- Joins a welding robot's roll joint to its wrist and houses the wrist's two motors.
- Datum: the wrist's bending axis (J5) and the forearm's middle plane.
- Roll collar: face 427 mm behind J5, 80 mm recess 4 mm deep, twelve M6 threads on a 134 mm circle, and on the same circle a 6 mm dowel at the bottom, midway between two threads.
- The wrist is 82 mm wide. On one side a reducer carries it: 63 mm body, 79 mm flange seated 50 mm from the middle, six screws M4 on a 71 mm circle, and on the same circle a 4 mm dowel at the front. On the other, a 65 x 7 mm bearing, its outer face 59.5 mm out.
- In front of the wrist, a disc 83 mm across, from 110 to 142 mm off J5, swings 135 degrees each way.
- Two motors, 40 mm square and 100 mm long, lie across, 165 and 240 mm behind J5. Each drives a belt outside one flank. Each hangs on a plate with four M4 screws, 28 mm apart lengthwise and 68 mm in height.
- A cover over each belt, held by six M4 screws.
- A 4 mm pin through the bearing's cheek, 38 mm in front of J5, sets the wrist's zero.
- At the collar: 82 N m at rest, three times that in braking.
- Spatter. 400 a year.

Every gram here loads the elbow and shoulder, so I take aluminium, A356, sand cast with two cores, one for the hollow and one for the fork, as an 8 mm wall parts them. Stress is low: the neck, 90 mm outside and 66 inside, has 51 cm³, and 246 N m gives 5 MPa. Stiffness and room set the sizes.

The body is 120 mm wide, enough to lay a 100 mm motor across it. Windows 52 mm high in both flanks let the motors in and their plugs be reached. The flanks are milled flat for the belts' covers.

The fork is 86 mm wide, 2 mm clear of the wrist on each side, with cheeks 17 mm thick. Its root lies 122 mm behind J5: at 135 degrees the swinging disc passes the forearm's edge about 117 mm back, so some 4 mm of clearance remain, measured square to the disc's rim.

The rear flange is 10 mm thick and milled behind, where the twelve screws go in from the side. Ribs join it to the neck.

The part in CadQuery (millimetres):

```python
"""Forearm."""

import math
import cadquery as cq

FOREARM_LENGTH = 640  # J3 to the wrist centre, along J4
STOCK = 3  # on the machined faces of castings
PLAY = 0.1  # off a spigot that only guides a flange, which its screws hold
FLOAT = 0.5  # end play of a dowel, and of a bearing that shares its shaft with a reducer's crossed rollers
PILOT_DEPTH = 3

# the bend gear, size 17
GEAR_FLANGE, GEAR_BODY, GEAR_CIRCLE = 79, 63, 71
WAVE_DOWEL = 4

BARREL_FRONT = 196
ROLL_BEARING_WIDTH = 13
COLLAR_START = BARREL_FRONT - FLOAT - ROLL_BEARING_WIDTH
COLLAR_LENGTH = 30.5
COLLAR_R = 77
COLLAR_CIRCLE = 134
FOREARM_SPIGOT = 80
FORE_R, FORE_CROWN, FORE_HALF, FORE_SPAN = 55, 58, 60, 300
FORK_HALF, FORK_DEPTH = 43, 122  # the fork's cast root clears the disc in front of the wrist at both ends of J5's swing
FORE_FOOT = COLLAR_START + COLLAR_LENGTH - FOREARM_LENGTH
FORE_FLANGE, NECK_R = 10, 45
BEND_BELT, TWIST_BELT = 165, 240  # centres of the two belts
J5_SEAT = 50
WRIST_BEARING_OUTSIDE, WRIST_BEARING_WIDTH = 65, 7
J5_ZERO_R = 38  # under the cover on the bearing's side; the zero pin goes in with the wrist turned straight down
COVER_PLACES = [cq.Plane((0, way * FORE_HALF, 0), (1, 0, 0), (0, way, 0)) for way in (1, -1)]
COVER_HOLES = [(47, 0), (-47 - FORE_SPAN, 0), *[(x, y) for x in (-101, -212) for y in (47, -47)]]
PLATE_SCREWS = (28, 68)


def blend_in(body, shape, radius):
    """Adds a shape to a body, with a cove where the two meet."""
    skins = [part.val().Shells()[0] for part in (body, shape)]

    def shared(edge):
        middle = cq.Vertex.makeVertex(*edge.positionAt(0.5).toTuple())
        return all(skin.distance(middle) < 1e-3 for skin in skins)

    return body.union(shape).edges().filter(shared).fillet(radius)


def forearm_outside():
    lean = 1.6  # the flange's face toward the wrist leans by half of this, for draft
    high = FORE_HALF + STOCK
    edge_r = FORE_CROWN - (FORE_CROWN - FORE_R) * high / FORE_HALF
    half = [(-high, 0), (-high, edge_r), (0, FORE_CROWN), (high, edge_r), (high, 0)]
    rear = cq.Workplane("YZ", origin=(-FORE_SPAN, 0, 0))
    arm = (
        rear.polyline(half[1:4] + [(y, -z) for y, z in half[3:0:-1]]).close().extrude(FORE_SPAN)
        .union(cq.Workplane("YZ").polyline(half).close().revolve(180, (0, 0, 0), (1, 0, 0)))
        .union(
            cq.Workplane("YZ", origin=(-FORE_SPAN, 0, 0))
            .polyline(half).close().revolve(180, (0, 0, 0), (-1, 0, 0))
        )
    )

    spigot_r = (FOREARM_SPIGOT - PLAY) / 2
    neck = (
        cq.Workplane("XY", origin=(FORE_FOOT, 0, 0))
        .polyline([
            (-PILOT_DEPTH, 0), (-PILOT_DEPTH, spigot_r - 0.5), (0.5 - PILOT_DEPTH, spigot_r), (0, spigot_r),
            (0, COLLAR_R), (FORE_FLANGE + 2, COLLAR_R), (FORE_FLANGE + 2 + lean / 2, NECK_R + 6),
            (FORE_FLANGE + 10, NECK_R), (62, NECK_R), (112, NECK_R + 9), (112, 0),
        ])
        .close()
        .revolve(360, (0, 0, 0), (1, 0, 0))
    )
    ribs = (
        cq.Workplane("YZ", origin=(FORE_FOOT + FORE_FLANGE, 0, 0))
        .polyline([(0, -51), (51, -5), (51, 5), (0, 51), (-51, 5), (-51, -5)])
        .close()
        .extrude(85)
        .edges("|X").fillet(2)
    )
    return blend_in(arm, neck.union(ribs), 8)


def forearm_room():
    hollow = (
        cq.Workplane("YZ", origin=(-FORE_SPAN - FORE_R, 0, 0))
        .rect(102, 96)
        .extrude(FORE_SPAN + FORE_R - FORK_DEPTH - 8)
        .edges("|X").fillet(18)
    )
    inside = (
        cq.Workplane("XZ", origin=(-FORE_SPAN / 2, 0, 0))
        .slot2D(FORE_SPAN + 2 * (FORE_R - 6), 2 * (FORE_R - 6))
        .extrude(FORE_HALF, both=True)
    )
    # metal for the covers' rear screws
    bosses = cq.Workplane("XY").pushPoints([(-FORE_SPAN - 46.5, 51), (-FORE_SPAN - 46.5, -51)]).box(17, 18, 18)
    window = (
        cq.Workplane("XZ", origin=(-208.5, 0, 0))
        .rect(147, 52)
        .extrude(FORE_HALF + 6, both=True)
        .edges("|Y").fillet(10)
    )
    neck_bore = cq.Workplane("YZ", origin=(FORE_FOOT - 10, 0, 0)).circle(33).extrude(120)
    fork = (
        cq.Workplane("XY", origin=((80 - FORK_DEPTH) / 2, 0, 0))
        .rect(80 + FORK_DEPTH, 2 * FORK_HALF)
        .extrude(FORE_CROWN + 2, both=True)
        .edges("|Z").fillet(10)
    )
    wrist_bore = cq.Workplane("XZ").circle(28).extrude(FORE_HALF + 6, both=True)
    return hollow.intersect(inside).cut(bosses).union(window).union(neck_bore).union(fork).union(wrist_bore)


forearm = forearm_outside().cut(forearm_room())

# M4 tapped hole, 10 deep, with the drill's point under it
tap_r, tap_depth = 3.3 / 2, 10 + 3 * 0.7
tapped = (
    cq.Workplane("XZ")
    .polyline([
        (0, 0), (2, 0), (2, -10), (tap_r, -10), (tap_r, -tap_depth),
        (0, -tap_depth - tap_r / math.tan(math.radians(70))),
    ])
    .close()
    .revolve(360, (0, 0, 0), (0, 1, 0))
    .val()
)

# the covers' faces
for side in COVER_PLACES:
    forearm = forearm.cut(
        cq.Workplane(side)
        .center(-FORE_SPAN / 2, 0)
        .rect(FORE_SPAN + 2 * FORE_R + 4, 2 * FORE_R + 4)
        .extrude(STOCK + 1)
    )

# seat of the bend gear
gear_r, body_r = (GEAR_FLANGE + 1) / 2, GEAR_BODY / 2
forearm = forearm.cut(
    cq.Workplane("XY")
    .polyline([
        (0, FORE_HALF), (gear_r + 0.5, FORE_HALF), (gear_r, FORE_HALF - 0.5), (gear_r, J5_SEAT),
        (body_r + 0.5, J5_SEAT), (body_r, J5_SEAT - 0.5), (body_r, FORK_HALF), (0, FORK_HALF),
    ])
    .close()
    .revolve(360, (0, 0, 0), (0, 1, 0))
)
forearm = forearm.cut(
    cq.Workplane("XZ", origin=(0, J5_SEAT, 0))
    .polarArray(GEAR_CIRCLE / 2, 30, 360, 6)
    .circle(2)
    .extrude(J5_SEAT - FORK_HALF)
)
forearm = forearm.cut(
    cq.Workplane("XZ", origin=(0, J5_SEAT, 0))
    .moveTo(GEAR_CIRCLE / 2, 0)
    .circle(WAVE_DOWEL / 2)
    .extrude(J5_SEAT - FORK_HALF)
)

# seat of the wrist bearing, and the zero pin's hole
bearing_r, bearing_seat = WRIST_BEARING_OUTSIDE / 2, FORE_HALF - WRIST_BEARING_WIDTH - 1
forearm = forearm.cut(
    cq.Workplane("XY")
    .polyline([
        (0, -FORE_HALF), (bearing_r + 0.5, -FORE_HALF), (bearing_r, 0.5 - FORE_HALF), (bearing_r, -bearing_seat),
        (61 / 2, -bearing_seat), (61 / 2, -FORK_HALF), (0, -FORK_HALF),
    ])
    .close()
    .revolve(360, (0, 0, 0), (0, 1, 0))
)
forearm = forearm.cut(
    cq.Workplane(COVER_PLACES[1]).moveTo(J5_ZERO_R, 0).circle(2).extrude(FORK_HALF - FORE_HALF)
)

# screws of the covers and of the belts' plates
for side, belt in zip(COVER_PLACES, (BEND_BELT, TWIST_BELT)):
    forearm = forearm.cut(
        cq.Workplane(side).pushPoints(COVER_HOLES).eachpoint(lambda loc: tapped.moved(loc), True)
    )
    forearm = forearm.cut(
        cq.Workplane(side).center(-belt, 0).rarray(*PLATE_SCREWS, 2, 2).circle(2).extrude(-12)
    )

# the foot's flange
forearm = forearm.cut(
    cq.Workplane("YZ", origin=(FORE_FOOT + FORE_FLANGE, 0, 0)).circle(COLLAR_R + 1).circle(53).extrude(5)
)
forearm = forearm.cut(
    cq.Workplane("YZ", origin=(FORE_FOOT, 0, 0))
    .polarArray(COLLAR_CIRCLE / 2, 15, 360, 12)
    .circle(6.6 / 2)
    .extrude(FORE_FLANGE)
)
forearm = forearm.cut(
    cq.Workplane("YZ", origin=(FORE_FOOT, 0, 0)).moveTo(0, -COLLAR_CIRCLE / 2).circle(3).extrude(FORE_FLANGE)
)

result = forearm
```
